- Takes the push of a ball joint, 581 N and for a moment 800 N, into a piston coupling.
- Datum: the face on the ball's side. A threaded ring, 10.4 mm inside, clamps this face with about 1.4 kN.
- The coupling's flat floor lies 3.5 mm behind the datum, in a 13 mm bore.
- Ball: 10 mm, polished stainless, nominal centre 2 mm in front of the datum. Its rear has a 4.4 mm flat with a key socket, 4.5 mm from the centre; the edge of that flat must not rub.
- The ball needs 0.1 mm of end play between its two seats; half belongs here.
- The ball has to set this part's sideways position before it is clamped.
- Dry MoS2, -20 to +90 °C.
- 1,500 a year.

If the bore centred this pad, any error between bore and ball would end up in the seat. So the pad is loose, 12.7 mm in the 13 mm bore: the ball pushes it into line, and then the ring clamps it.

It is turned from phosphor bronze, which suits a dry stainless ball. Face and seat are cut in one chucking, so the seat is square to the clamped face. The seat has the ball's 5 mm radius, set back 0.05 mm for half the end play.

A 5.5 mm hole keeps the flat's edge free. The seat then bears between 5.5 and 9.2 mm diameter, 43 mm², which makes 581 / 43 = 14 MPa, and 19 MPa at the 800 N peak. At 3.5 mm thick, the pad fills the space to the floor and has 1.3 mm of metal behind the deepest part of the seat.

The model, in OpenSCAD:

```openscad
// Ball pad. The face that meets the threaded ring at z = 0, the ball toward -z. Its seat takes the push of the ball.

$fn = 96;

M14 = 14;
M14_PITCH = 1;
M14_DRILL = M14 - M14_PITCH;
EDGE = 0.3;  // broken edges
BALL_D = 10;
BALL_PLAY = 0.1;
BALL_DEPTH = 2;  // from the face where threaded ring and pad meet to the ball's centre
PAD_D = M14_DRILL - 0.3;  // loose in the coupling, so that the ball centres it before the threaded ring clamps it
PAD_HOLE = 5.5;
PAD_T = 3.5;

// Washer with both outer edges chamfered
module washer(d, hole, t, edge) {
    rotate_extrude()
        polygon([
            [hole / 2, 0],
            [d / 2 - edge, 0],
            [d / 2, edge],
            [d / 2, t - edge],
            [d / 2 - edge, t],
            [hole / 2, t]
        ]);
}

module pad() {
    difference() {
        washer(PAD_D, PAD_HOLE, PAD_T, EDGE);
        translate([0, 0, BALL_PLAY / 2 - BALL_DEPTH])
            sphere(d = BALL_D);
    }
}

pad();
```
